The seat post links a children's unicycle saddle to the fork and sets the saddle's height. 20,000 a year.

Datum is the top of the fork's seat tube.
- Seat tube: 22.225 mm bore, slotted and squeezed by a clamp. A stop disc closes it 173 mm down.
- Saddle plate: 4 mm thick, with a 22.2 mm hole. At the lowest setting its top face stands 42.5 mm above the datum.
- A soft dust sleeve grips the post below the plate and hides the rest of it down to the clamp. It rises with the saddle.

We want at least 90 mm of travel, never less than 55 mm inserted, and the user must see when the limit is reached. The rider's 600 N can act 130 mm behind the post. Keep it light, since children carry the machine. It gets wet.

Standard 22 x 2 mm tube in S235 slides in the bore with 0.2 mm of play, which the clamp takes up. It weighs a third of a solid bar: 0.21 kg against 0.64 kg.

Length follows from the lowest setting: 173 mm down to the stop and 42 mm up into the plate make 215 mm. The top then ends 0.5 mm below the plate's upper face, clear of the saddle.

A shallow ring lies 65 mm from the lower end. It comes into sight above the clamp after 108 mm of travel, since the sleeve has risen too. The groove is only 0.2 mm deep and round-bottomed, because at full height it sits just where the post bends most. There, 78 Nm on 512 mm³ gives 152 MPa, against a yield of 235 MPa.

The lower outside edge has a 0.5 mm chamfer to lead it into the tube. The post is sawn and turned, then zinc plated once it is welded to the plate.

CAD program (FreeCAD, mm):

```python
"""Seat post. The ring marks how far it must stay in the tube; it comes into sight between clamp and sleeve.

z = 0 is the post's lower end, 173 mm below the top of the seat tube at the lowest setting; z points up to the saddle.
"""

import FreeCAD as App
import Part
from FreeCAD import Vector

POST_D, POST_WALL, POST_LONG, POST_INSERTED, MARK_R, MARK_DEEP = 22, 2, 215, 65, 1, 0.2


def tube(d, wall, length):
    return Part.makeCylinder(d / 2, length).cut(Part.makeCylinder(d / 2 - wall, length))


mark = Part.makeTorus(POST_D / 2 - MARK_DEEP + MARK_R, MARK_R, Vector(0, 0, POST_INSERTED))

post = tube(POST_D, POST_WALL, POST_LONG)
lower_edges = [e for e in post.Edges if e.BoundBox.ZMax < 0.01]
outer_edge = max(lower_edges, key=lambda e: e.Curve.Radius)
post = post.makeChamfer(0.5, [outer_edge]).cut(mark)

result = post
Part.show(result)
```
